A rover's camera mast is a 45 mm tube that must lift out by hand whenever the hull is opened. A clamp higher up holds it; this part only locates its foot, through a rubber bush.

Datum: the mast's axis.

- Bush: 52 mm outside, made for a seat 40 mm deep. Its flange, 60 mm across, rests on top, and a lip springs out below.
- Fixing: the hull's front wall is 72 mm behind the axis. Two tubular spacers, 22 mm across and 38 long, stand on it at ±33 mm, at one height. M8 screws come through wall and spacers from inside and reach 19 mm further.
- Load: 220 N in any level direction from a tug on the mast, and 40 N downward.
- Outdoors, between the front wheels, in dust and grit.

One piece a year.

The spacers end 38 mm in front of the wall, so the part needs a flat face 34 mm behind the mast's axis, and a height of 40 mm for the bush. A solid block meets both with no welding: 68 mm deep, 92 wide and 40 high, bored 52 mm through.

That leaves 8 mm of wall in front and behind, and 20 mm at the sides, where the screws go. Their M8 threads are 22 mm deep, more than the 19 mm the screws reach and over two diameters of hold in aluminium. They run past the bore with about 5 mm of metal between.

There is no slit and no clamping screw here, since the mast must simply draw out. A 0.5 mm chamfer at the top leads the bush in.

I mill it from 6061 plate, which cuts and taps cleanly, and the single piece needs only standard tools.

The model, in CadQuery:

```python
"""Mast socket. The mast's foot slips into its rubber bush."""

import cadquery as cq

BOTH = (1, -1)
PITCH = {2: 0.4, 2.5: 0.45, 3: 0.5, 4: 0.7, 5: 0.8, 6: 1, 8: 1.25, 10: 1.5, 12: 1.75}
CORE = {2.5: 2.05, 3: 2.5, 4: 3.3, 5: 4.2, 6: 5, 8: 6.8, 10: 8.5, 12: 10.2}
LEAD_IN = 0.5
CLAMP_W = 92
CLAMP_H = 40
CLAMP_L = 68
CLAMP_R = 3
CLAMP_Y = 33
FOOT_BORE, FOOT_THREAD = 52, 22  # the socket at the mast's foot; its rubber bush lets the mast lean 5 degrees on its way out


def blind_threads(part, face, size, spots, depth):
    """Threads, and their core holes three pitches deeper."""
    return (
        part.faces(face)
        .workplane(centerOption="CenterOfBoundBox")
        .pushPoints(spots)
        .cboreHole(CORE[size], size, depth, depth + 3 * PITCH[size])
    )


part = (
    cq.Workplane("XY")
    .box(CLAMP_L, CLAMP_W, CLAMP_H)
    .edges("|Z")
    .fillet(CLAMP_R)
    .faces(">Z")
    .workplane(centerOption="CenterOfBoundBox")
    .hole(FOOT_BORE)
    .faces(">Z")
    .edges(cq.selectors.RadiusNthSelector(-1))
    .chamfer(LEAD_IN)
)
part = blind_threads(part, "<X", 8, [(s * CLAMP_Y, 0) for s in BOTH], FOOT_THREAD)

result = part
```
